In a servo's reduction this wheel takes up to 0.35 N m, in both directions, from a 14-tooth pinion of module 0.3 (profile shift +0.5) whose axis is 9 mm away and whose teeth span z −0.25 to 1.35 mm. Its own axis runs through a fixed boss, 8 mm across, that rises to z 3.3 with a 4.5 mm bronze thrust face at z 3.5; above that it must grip and drive a 10-tooth pinion of module 0.4 (shift +0.4), whose teeth are turned down to 4.1 mm from z 3.5 to 5.5. Another wheel turns just below z −0.25, a 6.9 mm pinion stands on the 9 mm axis from z 1.6 up, and a third wheel passes over at z 5.9. It runs in grease, and we make 5,000 a year.

The teeth have to sit low and the pinion high, with a boss between them, so the wheel is a hat: teeth on the brim, pinion in the crown.

At 9 mm and module 0.3 the teeth add up to 60, which leaves 46 here. A shift of −0.5 balances the pinion's. The brim is 1.3 mm thick and, while the wheel rests on its thrust face, lies within the pinion's teeth.

The hat's wall has little room. A bore of 8.6 mm clears the boss by 0.3 mm, and an outside of 10.2 mm clears the neighbouring pinion by 0.45 mm, which leaves 0.8 mm of steel.

The crown is 1 mm thick and carries a 7 mm hub, so the toothed hole grips the pinion over 2 mm. The hat is turned from 16MnCr5 bar, broached, and hobbed on that hole. Only the brim is case-hardened, then ground flat; the hub stays tough for the press fit.

CAD program (CadQuery, mm):

```python
"""Second wheel. A hat that fits over the idler boss, with the teeth on its brim."""

import math
import cadquery as cq

LEAD_IN = 0.3
SECOND_WHEEL = (0.3, 46, -0.5, 0.02)
SECOND_PINION = (0.4, 10, 0.4, 0.01)
PRESSURE_ANGLE = 20
INSERT_FLANGE = 0.2
TOOTH_PRESS = 0.02
POST_TOP = 17.3
SECOND_Z = POST_TOP + INSERT_FLANGE
SECOND_STUB_D = 4.1
SECOND_HUB_T = 2
SECOND_WHEEL_Z, SECOND_WHEEL_T, HAT_BORE, HAT_D, HAT_WEB, HAT_HUB_D = 14, 1.3, 8.6, 10.2, 1, 7


def polar(r, degrees):
    return (r * math.cos(math.radians(degrees)), r * math.sin(math.radians(degrees)))


def rod(d, z0, z1):
    """A round boss."""
    return cq.Workplane("XY", origin=(0, 0, z0)).circle(d / 2).extrude(z1 - z0)


def tip_d(gear):
    module, teeth, shift, _ = gear
    return module * (teeth + 2 + 2 * shift)


def root_d(gear):
    module, teeth, shift, _ = gear
    return module * (teeth - 2.5 + 2 * shift)


def base_d(gear):
    return gear[0] * gear[1] * math.cos(math.radians(PRESSURE_ANGLE))


def half_tooth(gear, r):
    """Half the angle that an involute tooth spans at radius r."""
    module, teeth, shift, thinning = gear
    pressure, roll = math.radians(PRESSURE_ANGLE), math.acos(min(base_d(gear) / 2 / r, 1))
    thickness = module * (math.pi / 2 + 2 * shift * math.tan(pressure)) - thinning
    return math.degrees(thickness / (module * teeth) + math.tan(pressure) - pressure - math.tan(roll) + roll)


def gear_outline(gear):
    """A spur gear with a tooth on +x."""
    pitch, root, tip = 360 / gear[1], root_d(gear) / 2, tip_d(gear) / 2
    start = max(base_d(gear) / 2, root)
    middle = (start + tip) / 2
    low, mid, high = (half_tooth(gear, r) for r in (start, middle, tip))
    outline = cq.Workplane("XY").moveTo(*polar(root, -low))
    for k in range(gear[1]):
        a = k * pitch
        if start > root:
            outline = outline.lineTo(*polar(start, a - low))
        outline = (
            outline.threePointArc(polar(middle, a - mid), polar(tip, a - high))
            .threePointArc(polar(tip, a), polar(tip, a + high))
            .threePointArc(polar(middle, a + mid), polar(start, a + low))
        )
        if start > root:
            outline = outline.lineTo(*polar(root, a + low))
        outline = outline.threePointArc(polar(root, a + pitch / 2), polar(root, a + pitch - low))
    return outline.close()


def socket_pilot_d(pinion):
    return round(root_d(pinion) + 0.6 * pinion[0], 1)


def socket_tooth(pinion, stub_d):
    """One flank of the toothed hole in a wheel that its pinion's turned-down teeth are pressed into: (radius, half angle), going outward."""
    radii = (socket_pilot_d(pinion) / 2 - 0.03, (socket_pilot_d(pinion) + stub_d) / 4, (stub_d - TOOTH_PRESS) / 2)
    return [(r, half_tooth(pinion, r) - math.degrees(TOOTH_PRESS / 4 / r)) for r in radii]


def socket(pinion, stub_d, z0, z1):
    flank = socket_tooth(pinion, stub_d)
    crest, half = flank[-1]
    points = [polar(r, -a) for r, a in flank[::-1]] + [polar(r, a) for r, a in flank]
    tooth = cq.Workplane("XY", origin=(0, 0, z0)).moveTo(*points[0])
    for point in points[1:]:
        tooth = tooth.lineTo(*point)
    tooth = tooth.threePointArc((crest, 0), polar(crest, -half)).close().extrude(z1 - z0)

    body = rod(socket_pilot_d(pinion), z0, z1)
    for k in range(pinion[1]):
        body = body.union(tooth.rotate((0, 0, 0), (0, 0, 1), k * 360 / pinion[1]))
    return body


web = SECOND_Z - SECOND_WHEEL_Z

hat = rod(HAT_D, SECOND_WHEEL_T, web + HAT_WEB).faces(">Z").edges().chamfer(LEAD_IN)

# The bore, with a lead-in at its mouth
bore = (
    cq.Workplane("XZ")
    .polyline([
        (0, 0),
        (HAT_BORE / 2 + LEAD_IN, 0),
        (HAT_BORE / 2, LEAD_IN),
        (HAT_BORE / 2, web),
        (0, web),
    ])
    .close()
    .revolve(360, (0, 0), (0, 1))
)

wheel = (
    gear_outline(SECOND_WHEEL)
    .extrude(SECOND_WHEEL_T)
    .union(hat)
    .union(rod(HAT_HUB_D, web + HAT_WEB, web + SECOND_HUB_T))
    .cut(bore)
    .cut(socket(SECOND_PINION, SECOND_STUB_D, web, web + SECOND_HUB_T))
)

result = wheel
```
